Under a small sliding table, one piece must carry both the guide rail and the drive rack. Datum: middle of the table's seat; depths run down from it.

- Seat: 112 x 7.5 mm. A rib 1 mm deep borders its left side. M3 screws come through at -47, 0 and 47, 3 mm from the rib, reaching in 6.7 mm at most.
- Rail, right side: 9 mm wide, 90 long, centred at +14 and 9.5 deep; M3 holes every 20 mm from -26. It needs a shoulder. The carriage runs 2 mm off the rail's base plane.
- Rack, left side: 5 mm thick, M3 holes at -30 and +10, 5 deep.
- End blocks from 60 to 68.5 each way, closed outside by plates. Slots 6.1 wide and 4.5 deep let the piece reach the plates.
- A spring passes 15 mm below the seat.
- Loads: 130 N along the rack; 41 N down on the table, 89 mm to the right of its screws.
- 25 a year.

Rail and rack must stay parallel, so both sit on opposite faces of one milled 6061 bar. It is 6 mm thick, enough thread for the rail's M3 screws, and its left face lines up against the rib.

The body is 114 mm long and 14 deep. That backs the rail's full width and leaves 1 mm to the spring. The rail's last 2 mm stand free. A lip 1.5 mm thick along the top right is the rail's shoulder, and the carriage clears it by 0.5 mm.

The lip also widens the seat. The hand's load pries about its edge, 4.5 mm from the screws: 41 x 84.5 / 4.5 = 770 N over three M3 screws, each tightened to about 1.7 kN.

At both ends a tongue 4 mm high runs through the end block's slot and stops 0.05 mm short of the plate. If the screws ever slip, the plates catch the beam. A 3 mm radius eases each tongue's root.

CAD program (OpenSCAD, mm):

```openscad
// Slide beam. x runs to the right, y along the table and z up; the middle of the table's seat lies at (8.75, 0, -8.5).

$fn = 96;
eps = 0.01;

TAP_D = 3;
PITCH = 0.5;
TRAVEL = 48;
SLIDE_X = 8;
SHAFT_U = 14;
FRAME_T = 7;
SPINE_L = 140;
LAND_H = 1.5;
RIB_H = 2.5;
LAND_N = -FRAME_T - LAND_H;
RIB_N = -FRAME_T - RIB_H;
BEAM_SCREW_U = 47;
RAIL_W = 9;
RAIL_HOLES = [-40 : 20 : 40];
GUIDE_N = -18;
CARRIAGE_U = 38;
BEAM_W = 6;
BEAM_L = 114;
BEAM_LIP = 1.5;  // the lip is the rail's shoulder
BEAM_TONGUE_H = 4;
BEAM_ROOT = 3;
BEAM_LEFT = SLIDE_X - BEAM_W / 2;
RAIL_X = SLIDE_X + BEAM_W / 2;
RAIL_U = CARRIAGE_U - TRAVEL / 2;
BEAM_RIGHT = RAIL_X + BEAM_LIP;
BEAM_BOTTOM = GUIDE_N - RAIL_W / 2;
LIP_BOTTOM = GUIDE_N + RAIL_W / 2;
BEAM_TAP_DEPTH = 7.5;
RACK_SCREW_PITCH = 40;
RACK_SCREW_DOWN = 4;
RACK_U = SHAFT_U - TRAVEL / 2;
PLATE_T = 1.5;
BEAM_OVERALL = SPINE_L - 2 * PLATE_T - 0.1;
BEAM_OUTLINE = [
    [-BEAM_OVERALL / 2, LAND_N],
    [-BEAM_OVERALL / 2, LAND_N - BEAM_TONGUE_H],
    [-BEAM_L / 2, LAND_N - BEAM_TONGUE_H],
    [-BEAM_L / 2, BEAM_BOTTOM],
    [BEAM_L / 2, BEAM_BOTTOM],
    [BEAM_L / 2, LAND_N - BEAM_TONGUE_H],
    [BEAM_OVERALL / 2, LAND_N - BEAM_TONGUE_H],
    [BEAM_OVERALL / 2, LAND_N]
];


// A blind tapped hole, down from the origin, with the pilot drill's cone at its end.
module blind_tap(d, depth) {
    pilot_r = (d - PITCH) / 2;
    pilot_depth = depth + 3 * PITCH;
    rotate_extrude()
        polygon([
            [0, eps],
            [d / 2, eps],
            [d / 2, -depth],
            [pilot_r, -depth],
            [pilot_r, -pilot_depth],
            [0, -pilot_depth - pilot_r / tan(70)]
        ]);
}


// A tapped hole through the thickness depth, down from the origin.
module through_tap(d, depth) {
    translate([0, 0, -depth - eps])
        cylinder(d = d, h = depth + 2 * eps);
}


module beam_blank() {
    translate([BEAM_LEFT, 0, 0])
        rotate([90, 0, 90])
            linear_extrude(BEAM_W)
                offset(r = -BEAM_ROOT) offset(delta = BEAM_ROOT)
                    polygon(BEAM_OUTLINE);
    translate([RAIL_X - eps, -BEAM_L / 2, LIP_BOTTOM])
        cube([BEAM_LIP + eps, BEAM_L, LAND_N - LIP_BOTTOM]);
}


module beam() {
    difference() {
        beam_blank();

        // table screws
        for (u = [-BEAM_SCREW_U, 0, BEAM_SCREW_U])
            translate([SLIDE_X, u, LAND_N])
                blind_tap(TAP_D, BEAM_TAP_DEPTH);

        // rail screws
        for (u = RAIL_HOLES)
            translate([RAIL_X, RAIL_U + u, GUIDE_N])
                rotate([0, 90, 0])
                    through_tap(TAP_D, BEAM_W);

        // rack screws
        for (s = [-1, 1])
            translate([BEAM_LEFT, RACK_U + s * RACK_SCREW_PITCH / 2, RIB_N - RACK_SCREW_DOWN])
                rotate([0, -90, 0])
                    through_tap(TAP_D, BEAM_RIGHT - BEAM_LEFT);
    }
}


beam();
```
